- Fixed counter-face of a motor's holding brake. z = 0 is the face toward the friction disc; z runs toward the disc.
- Disc: lining 40 to 46 mm in diameter, pressed on with 257 N. Its boss, 31 mm across, turns through the plate's middle.
- Held on three spacers, 5 mm across, that end at z = 0 on R26 at 15°, 135° and 255°, by M3 countersunk screws with 6.7 mm heads.
- Takes half of 5 N m of holding torque.
- Potted winding at z = -4.55: nothing may touch it.
- Housing bore round it: 63 mm.
- Sleeved leads pass in channels 7 mm wide on R29.5, from 51° to 69° and at 105°.
- Dry, up to 120 °C; 5,000 a year.

A flat, hard-wearing ring is wanted in 4.5 mm of space. DC01 sheet is blanked, drilled, skin-hardened against the lining and ground flat. It is not plated, so the ground face is the rubbing face.

The thickness is 2.9 mm. The countersinks, 6.8 mm wide over 3.2 mm holes, go 1.8 deep and leave 1.1 of straight hole under each head. Heads stay flush, with 1.65 mm between plate and resin.

The bore is 33 mm: 1 mm clear of the boss all round, and well inside the lining's 40. The rim is 60 mm, which clears the housing by 1.5 and leaves metal outside the screws. Each screw's share of the torque is only 2.5 N m / (3 x 0.026 m) = 32 N. The lead channels are cut into the rim in the same blow, with rounded corners.

The model, in CadQuery:

```python
"""Brake plate. Here z = 0 is the countersunk face, away from the disc; the brief's z = 0 lies at z = 2.9."""

from math import cos, hypot, radians, sin
import cadquery as cq

PHASE_ANGLES, SWITCH_ANGLE = (51, 60, 69), 105
PLATE_D = 60
PLATE_T = 2.9
PLATE_BORE = 33
SPACER_BORE = 3.2
SINK_D = 6.8
SPACER_R, SPACER_ANGLES = 26, (15, 135, 255)
CHANNEL_R, CHANNEL_W = 29.5, 7  # the stator's sleeved leads pass the brake in two channels


def polar(radius, angle):
    return radius * cos(radians(angle)), radius * sin(radians(angle))


def ring_of(radius, angles):
    return [polar(radius, angle) for angle in angles]


SPACERS = ring_of(SPACER_R, SPACER_ANGLES)


def lead_channels(height):
    first, middle, last = PHASE_ANGLES
    inner, outer = CHANNEL_R - CHANNEL_W / 2, CHANNEL_R + CHANNEL_W / 2

    def cap(angle, direction):
        x, y = polar(CHANNEL_R, angle)
        dx, dy = polar(CHANNEL_W / 2, direction)
        return x + dx, y + dy

    phases = (
        cq.Workplane("XY")
        .moveTo(*polar(inner, first))
        .threePointArc(polar(inner, middle), polar(inner, last))
        .threePointArc(cap(last, last + 90), polar(outer, last))
        .threePointArc(polar(outer, middle), polar(outer, first))
        .threePointArc(cap(first, first - 90), polar(inner, first))
        .close()
        .extrude(height)
    )
    switch = (
        cq.Workplane("XY")
        .moveTo(*polar(CHANNEL_R, SWITCH_ANGLE))
        .circle(CHANNEL_W / 2)
        .extrude(height)
    )
    return phases.union(switch)


def on_notched_rim(edge):
    c = edge.Center()
    return hypot(c.x, c.y) > PLATE_D / 2 - 0.01 and abs(c.y) > 0.01


plate = (
    cq.Workplane("XY")
    .circle(PLATE_D / 2)
    .circle(PLATE_BORE / 2)
    .extrude(PLATE_T)
    .cut(lead_channels(PLATE_T))
    .edges("|Z")
    .filter(on_notched_rim)
    .fillet(1.2)
)

# seen from the countersunk face, y points the other way
front = cq.Plane(origin=(0, 0, 0), xDir=(1, 0, 0), normal=(0, 0, -1))
plate = (
    plate.copyWorkplane(cq.Workplane(front))
    .pushPoints([(x, -y) for x, y in SPACERS])
    .cskHole(SPACER_BORE, SINK_D, 90)
)

result = plate
```
